- An induction furnace's body has steel side walls and floor, but insulating panels 12 mm thick at front and rear. This part holds a panel's lower edge. The same piece serves at both ends: 120 a year.
- Datum: the floor's top face, the body's middle plane, and the panel's inner face, which is flush with the floor's edge.
- It stands on the floor between two corner posts, whose facing sides are at x = ±305 mm.
- The panel's M8 × 20 screws sit 18 mm above the floor, at x = ±55.5, ±166.5 and ±277.5 mm in front. The rear uses only ±55.5 and ±277.5 mm.
- At full tilt the front panel faces down and hangs on its screws. It weighs about 9 kg.
- No steel may run round the coil, whose lowest turn begins 85 mm above the floor. Upright stays beside the coil begin 58 mm behind the panel.
- The floor's edge has no wall here to stiffen it.

A plain bar does this job: 50 × 10 mm flat bar in S235, sawn to 610 mm so that it fits between the posts, and welded to the floor.

It stands on edge. That gives the panel a 50 mm high face to lie against, and puts the bar's stiff direction where the floor's free edge needs it. Its top is 35 mm below the coil's lowest turn, so the steel frame that it closes with the walls lies below the coil, not round it.

Six M8 holes are drilled and tapped through it in a jig, 111 mm apart and 18 mm above the floor. The screws pass through 12 mm of panel and keep 8 mm of thread in the 10 mm bar. That is ample for a 9 kg panel, about 90 N in all.

The rear leaves two holes empty. I accept that, because one drilling pattern then serves both ends. The bar is painted with the body.

The model, in CadQuery:

```python
"""Body sill, drawn in its place at the front of the furnace.

x = 0 is the body's middle plane. y = 0 is the panel's outer face, 12 in front of its inner face.
z = 0 is the ground that the furnace stands on, 255 below the top face of the body's floor.
"""

import cadquery as cq

BODY_HALF = 365
BODY_Z = (245, 798)
PANEL_T, WALL_T, FRAME_W = 12, 10, 50
WALL_X = BODY_HALF - WALL_T
FLOOR_Z = BODY_Z[0] + WALL_T
SILL_SCREW_PITCH, SILL_SCREW_Z = 111, 273

result = (
    cq.Workplane("XZ", origin=(0, PANEL_T, FLOOR_Z + FRAME_W / 2))
    .rect(2 * (WALL_X - FRAME_W), FRAME_W)
    .extrude(-WALL_T)
    .faces("<Y")
    .workplane(origin=(0, PANEL_T, SILL_SCREW_Z))
    .rarray(SILL_SCREW_PITCH, 1, 6, 1)
    .hole(8)
)
```
